- Joins eight wire ribs and a handle at the top of a plant cover's dome.
- Datum: the dome's axis and the plane on which the ribs' flat heads rest.
- Ribs: 3 mm wire, 45° apart. Each head lies flat from 5.5 to 11.5 mm from the axis; beyond that the rib curves down. One rib stands 0.2 mm further out than the rest.
- Handle: two feet of 2.5 mm wire, 3.75 mm either side of the axis, on the same face as the heads.
- A 3 mm pin in the assembly jig centres the piece.
- The handle pulls upward with up to 100 N.
- It sits outdoors in the rain and is coated together with the dome.
- 60,000 a year.

Eight 3 mm wires can't meet at a point, so they need a common plate. A flat washer lets all eight heads be projection-welded in one stroke, and the handle's two feet in another.

The outside radius is 11 mm. This gives seven heads 5.5 mm of lap and the eighth 5.3 mm, and stops just short of 11.5 mm, where the ribs curve down and would strike a larger disc. The hole is for the jig's pin. At 3 mm, the same as the pin, it would have no clearance to slip over it, so it is pierced at 3.1 mm, which leaves 0.95 mm of metal to the handle's feet.

The sheet is 1.5 mm DC01, which blanks cleanly and welds well. A compound die pierces and blanks in the same stroke, so hole and rim stay concentric; tumbling takes off the burr. DC01 is soft, and beside the feet it may yield slightly at 100 N. I accept that, subject to a pull test.

CAD program (CadQuery, mm):

```python
"""Crown ring. Its origin is on the upper face."""

import cadquery as cq

CROWN_R = 11
CROWN_T = 1.5
CROWN_HOLE = 3.1  # slips over the jig's 3 mm pin

result = (
    cq.Workplane("XY")
    .circle(CROWN_R)
    .circle(CROWN_HOLE / 2)
    .extrude(-CROWN_T)
)
```
